Two of these edge a plastic heddle panel in a small loom, top and bottom. They stiffen it and give a child's hand something to hold.

- The panel's edge is 2.9 mm thick and 99.5 mm long. It must be buried at least 6 mm, to hide a joining band and the slot ends.
- At the middle of one edge, a moulding stub may stand up to 0.5 mm proud. The panel may be fitted either way up.
- The heddle slides between side rails 114 mm apart and should not rub on them.
- Loads are hand forces only: lifting, pressing down and beating.
- Yarn touches the face next to the panel at the end of each stroke.

Allow for 6,000 a year.

At 105 mm long the bar covers the panel and clears each rail by 4.5 mm. The section is maple, 15 mm thick and 14 mm high, with R1.5 outer edges for the hand.

A sawn groove 3.2 mm wide leaves 0.3 mm in all for glue beside the 2.9 mm edge, and cheeks of 5.9 mm on either side. It is 7 mm deep, half the bar's height. The panel goes in 6.7 mm, over a 0.3 mm glue bed. Epoxy is used, because wood glue does not hold on plastic.

That bed alone would not clear a 0.5 mm stub. The grooving saw therefore dips a further 0.8 mm at mid-length, leaving a pocket 11 mm long with the saw's 20 mm radius. Every bar has the pocket, so one part serves top and bottom.

CAD program (OpenSCAD, mm):

```openscad
// Heddle bar. The grooved face lies at z = 0 and looks up.

$fn = 96;

HEDDLE_L = 105;
HEDDLE_T = 15;
HEDDLE_H = 14;
HEDDLE_R = 1.5;
GROOVE_W = 3.2;
GROOVE_DEPTH = 7;
POCKET_R = 20;
POCKET_DEPTH = 0.8;  // a dip in the groove's floor takes the moulding stub on the panel's edge

eps = 0.01;

module bar() {
    rotate([90, 0, 90])
        linear_extrude(HEDDLE_L, center = true)
            offset(r = HEDDLE_R) offset(delta = -HEDDLE_R)
                translate([-HEDDLE_T / 2, -HEDDLE_H])
                    square([HEDDLE_T, HEDDLE_H]);
}

module groove_profile() {
    translate([-HEDDLE_L / 2 - eps, -GROOVE_DEPTH])
        square([HEDDLE_L + 2 * eps, GROOVE_DEPTH + eps]);
}

module pocket_profile() {
    translate([0, POCKET_R - GROOVE_DEPTH - POCKET_DEPTH])
        circle(POCKET_R, $fn = 360);
}

difference() {
    bar();
    rotate([90, 0, 0])
        linear_extrude(GROOVE_W, center = true)
            union() {
                groove_profile();
                pocket_profile();
            }
}
```
